The last gear of a micro servo also carries the user's horn. Heights in mm from the underside of its wheel.
- Driving pinion: acetal, 7 teeth, module 0.4, 20°, shift +0.4, tip diameter 3.82, teeth thinned by 0.04 for backlash, at 6.0 centres; its teeth span −0.35 to 3.55. The wheel has 23 teeth.
- Lower bearing: a fixed 1.5 mm steel pin on the axis, ending at 2.95. It also takes a push on the horn.
- Another gear on that pin ends at −0.2.
- Upper bearing: a 4.96 mm bore in ABS from 3.75 to 5.45. Its lower face takes a pull.
- Horn: 4.8 mm spline of 21 teeth above 5.45, up to 3.5 long, with a 2 mm tapping screw that bites 4 mm.
- Torque up to 0.16 N m, up to 125 rpm, endless both ways, lightly greased.
- Yearly need: 300,000.

Wheel, journal and spline are one acetal moulding, so no joint has to carry the 0.16 N m. At a working radius of 4.6 mm that torque puts 35 N on the teeth, and a 3.5 mm face uses nearly all of the pinion's length. The centres are standard, so the wheel takes a shift of −0.4 against the pinion's +0.4.

A blind 1.54 mm bore runs on the pin, and its floor at 2.95 stands on the pin's end. A push therefore never reaches the gear below. For a pull, a 6.6 mm shoulder meets the bearing's face after 0.15 mm. The journal is 4.9 mm.

The spline is 3.3 mm long with a 4.4 mm root. Round the 1.7 mm screw hole it sees about 10 MPa in torsion. That hole is 4.7 mm deep and leaves 1.1 mm of solid above the pin's bore. A ring 1.8 mm deep is cored out of the wheel's underside to thin the thick middle, which would otherwise sink.

CAD program (build123d, mm):

```python
"""Output gear. Its z = 0 is the wheel's underside; TOWER_TOP, HEIGHT, OUTPUT_PIN_Z, OUTPUT_Z and COLLAR_Z count from the servo's base."""

import functools
import math
from collections import namedtuple
from build123d import *

TOWER_TOP = 26.7
HEIGHT = 30
LEAD_IN, SMALL_LEAD_IN = 0.3, 0.1  # the small one where a wall has no room for more
Mesh = namedtuple("Mesh", "module pinion wheel centres shift pinion_tip wheel_tip wheel_root")
MESH_4 = Mesh(0.4, 7, 23, 6, 0.4, 3.82, 9.58, 2)  # contact ratio 1.17; it stays over 1 with the play taken up and the pins bent at the rated torque, 0.049 N m
PRESSURE_ANGLE = 20
TIP_ROOM = 0.2
OUTPUT_PIN_D, OUTPUT_PIN_LONG, OUTPUT_PIN_Z = 1.5, 14, 10.2  # the output runs on this pin and stands on its end
PIN_PLAY = 0.04
OUTPUT_END_PLAY = 0.15
OUTPUT_Z = 21.25
FACE_4 = 3.5
COLLAR_Z = 25
JOURNAL_D, THRUST_D = 4.9, 6.6
SPLINE_D, SPLINE_ROOT, SPLINE_TEETH, SPLINE_CHAMFER = 4.8, 4.4, 21, 0.4  # micro servo horn spline, 4.8 mm, 21 teeth
HORN_HOLE, HORN_HOLE_DEEP = 1.7, 4.7  # for 4 mm of a 2 mm tapping screw
CORING_IN, CORING_OUT, CORING_DEEP = 3.4, 5.8, 1.8  # ring cored out of the output wheel
UP = (Align.CENTER, Align.CENTER, Align.MIN)
DOWN = (Align.CENTER, Align.CENTER, Align.MAX)


def level(z):
    return Plane.XY.offset(z)


def mouth(d, z, way, size=LEAD_IN):
    """The lead-in of a hole of diameter d that opens at height z, up (way 1) or down (-1)."""
    radii = (d / 2, d / 2 + size)[::way]
    return Solid.make_cone(*radii, size, level(z - size if way > 0 else z))


def involute(angle):
    return math.tan(angle) - angle


def toothed(z, teeth, module, shift, tip_r, root_r, thinned, power, turn=0):
    """Involute teeth at height z; one tooth points turn pitches past +x. The roots range from half ellipses (power 1) to the stronger parabolas (power 2)."""
    angle = math.radians(PRESSURE_ANGLE)
    base_r = module * teeth / 2 * math.cos(angle)
    foot_r = max(base_r, root_r + 0.25 * module)
    at_base = (math.pi / 2 + 2 * shift * math.tan(angle) - thinned) / teeth + involute(angle)
    rolls = [math.sqrt(r * r / base_r**2 - 1) for r in (foot_r, tip_r)]
    rolls = [rolls[0] + (rolls[1] - rolls[0]) * k / 4 for k in range(5)]
    flank = [(base_r * math.hypot(1, t), at_base - t + math.atan(t)) for t in rolls]  # radius, half the tooth's angle
    pitch, edges = 2 * math.pi / teeth, []
    half_gap = pitch / 2 - flank[0][1]
    root = [(foot_r - (foot_r - root_r) * math.sin(k * math.pi / 8) ** power, -half_gap * math.cos(k * math.pi / 8)) for k in range(9)]

    def point(r, a):
        return Vector(r * math.cos(a), r * math.sin(a), z)

    for k in range(teeth):
        middle = (k + turn) * pitch
        rising = [point(r, middle - half) for r, half in flank]
        falling = [point(r, middle + half) for r, half in reversed(flank)]
        edges += [Edge.make_spline(rising), Edge.make_three_point_arc(rising[-1], point(tip_r, middle), falling[0]), Edge.make_spline(falling),
                  Edge.make_spline([point(r, middle + pitch / 2 + a) for r, a in root])]
    return Face(Wire(edges))


def root_radius(mesh, mating_tip):
    return mesh.centres - mating_tip / 2 - TIP_ROOM * mesh.module


def wheel_teeth(mesh, turn=0):
    angle, teeth = math.radians(PRESSURE_ANGLE), mesh.pinion + mesh.wheel
    working = math.acos(mesh.module * teeth / 2 * math.cos(angle) / mesh.centres)
    both_shifts = teeth * (involute(working) - involute(angle)) / (2 * math.tan(angle))
    return toothed(0, mesh.wheel, mesh.module, both_shifts - mesh.shift, mesh.wheel_tip / 2, root_radius(mesh, mesh.pinion_tip), 0, mesh.wheel_root, turn)


@functools.cache
def make_output_gear():
    neck, top = TOWER_TOP - OUTPUT_Z, HEIGHT - OUTPUT_Z
    with BuildPart() as gear:
        extrude(wheel_teeth(MESH_4), FACE_4, dir=(0, 0, 1))
        with BuildPart(mode=Mode.SUBTRACT) as ring:
            Cylinder(CORING_OUT / 2, CORING_DEEP, align=UP)
            Hole(CORING_IN / 2)
            fillet(ring.edges().group_by(Axis.Z)[-1], 0.5)
        # thrust face and journal for the upper bearing
        with Locations((0, 0, FACE_4)):
            Cylinder(THRUST_D / 2, COLLAR_Z - OUTPUT_END_PLAY - OUTPUT_Z - FACE_4, align=UP)
            Cylinder(JOURNAL_D / 2, neck - FACE_4, align=UP)
        fillet([edge for edge in gear.edges().filter_by(GeomType.CIRCLE) if abs(edge.radius - JOURNAL_D / 2) < 0.01 and edge.center().Z < neck - 1], 0.25)
        # spline
        with BuildPart():
            with BuildSketch(level(neck)):
                flanks = ((SPLINE_ROOT, -0.42), (SPLINE_D, -0.14), (SPLINE_D, 0.14), (SPLINE_ROOT, 0.42))  # diameter, pitches from the tooth's middle
                Polygon([Vector(d / 2, 0).rotate(Axis.Z, (k + at) * 360 / SPLINE_TEETH) for k in range(SPLINE_TEETH) for d, at in flanks], align=None)
            extrude(amount=top - neck)
            with Locations((0, 0, top)):
                Cone(SPLINE_D / 2 - SPLINE_CHAMFER + top, SPLINE_D / 2 - SPLINE_CHAMFER, top, align=DOWN, mode=Mode.INTERSECT)
        with Locations((0, 0, top)):
            Cylinder(HORN_HOLE / 2, HORN_HOLE_DEEP, align=DOWN, mode=Mode.SUBTRACT)
            add(mouth(HORN_HOLE, 0, 1, 2 * SMALL_LEAD_IN), mode=Mode.SUBTRACT)
        # bore for the pin that is its lower bearing; its floor is the thrust bearing, on the pin's end
        Cylinder((OUTPUT_PIN_D + PIN_PLAY) / 2, OUTPUT_PIN_Z + OUTPUT_PIN_LONG - OUTPUT_Z, align=UP, mode=Mode.SUBTRACT)
        add(mouth(OUTPUT_PIN_D + PIN_PLAY, 0, -1, SMALL_LEAD_IN), mode=Mode.SUBTRACT)
    return gear.part


result = make_output_gear()
```
